The electronics in a drone's nose sit on a flat deck under a thin plastic cover. Rain and spray must not creep in under the cover's flange.

With x forward and y left, the inside edge of the flange follows a symmetrical outline through (192, ±84), (325, ±84) and (415, ±56), its corners rounded by 28 mm. The flange is 11 mm wide all round. Six M3 screws hold it, at (228, ±90.5), (305, ±90.5) and (421.5, ±26). A metal spacer on each screw, 6 mm across, stops the flange 2 mm above the deck.

The flange is only 1.5 mm plastic, so it cannot press hard between screws. Dealers open the cover for repairs. 300 a year.

A thin flange needs a seal that closes under light pressure, so I choose closed-cell EPDM foam, 3 mm thick. Open cells would soak up water and let it through at so light a squeeze. The spacers stop it at 2 mm, a squeeze of one third, however hard the screws are turned.

The seal is one closed ring, so there is no joint to leak. It fills the flange's full 11 mm width. The six holes are 6 mm, a close fit on the spacers, so the ring also keeps them in place while the cover goes on. Inside each hole 3.5 mm of foam runs unbroken, so water that gets down a screw still meets a seal. Outside only 1.5 mm is left, which needs some care in handling.

Flat foam of even thickness calls for nothing more than a steel-rule die. The die is cheap enough for 300 a year, and it cuts outline and holes in one stroke.

The model, in build123d:

```python
"""Canopy seal."""

from build123d import *

BOTH = (1, -1)


def paired(points):
    """Each point and its mirror image across the centre line."""
    return [(x, side * y) for x, y in points for side in (BOTH if y else (1,))]


def mirrored(half):
    """A closed outline from its left half."""
    return [*half, *((x, -y) for x, y in reversed(half))]


COVER_LIP = 11
SEAL_T = 3
SEAL_SPACER_D = 6
NOSE_PLAN = [(192, 84), (325, 84), (415, 56)]
CANOPY = (NOSE_PLAN, 28, ((192, 96), (415, 30)), 16)
CANOPY_SPINE = ([(212, 42), (320, 42), (392, 28)], 20, ((192, 104), (415, 38)), 5)
CHIN = (NOSE_PLAN, 28, ((192, 52), (415, 52)), 16)
REAR_COVER = ([(-192, 60), (-92, 60)], 20, ((-192, 62), (-92, 62)), 10)
COVERS = {"canopy": CANOPY, "spine": CANOPY_SPINE, "chin": CHIN, "rear": REAR_COVER}
CANOPY_SCREWS, NOSE_SCREWS, REAR_SCREWS = paired([(228, 90.5)]), paired([(305, 90.5), (421.5, 26)]), paired([(-164, 66.5), (-116, 66.5)])
CAMERA_X = 362
CAMERA_SCREW_Y = 12


def outline(points, radius, grow=0, plane=Plane.XY):
    """A polygon with rounded corners, grown or shrunk all round."""
    area = sum(a[0] * b[1] - a[1] * b[0] for a, b in zip(points, [*points[1:], points[0]]))
    with BuildSketch(plane) as sketch:
        Polygon(*(points if area > 0 else points[::-1]), align=None)
        fillet(sketch.vertices(), radius)
        if grow:
            offset(amount=grow)
    return sketch.sketch


def cover_plan(cover, grow):
    return outline(mirrored(cover[0]), cover[1], grow)


def cover_holes(name):
    return {"canopy": CANOPY_SCREWS + NOSE_SCREWS, "chin": NOSE_SCREWS + paired([(CAMERA_X, CAMERA_SCREW_Y)]), "rear": REAR_SCREWS}[name]


name = "canopy"

with BuildPart() as seal:
    with BuildSketch():
        add(cover_plan(COVERS[name], COVER_LIP))
        add(cover_plan(COVERS[name], 0), mode=Mode.SUBTRACT)
        with Locations(*cover_holes(name)):
            Circle(SEAL_SPACER_D / 2, mode=Mode.SUBTRACT)
    extrude(amount=SEAL_T)

result = seal.part
```
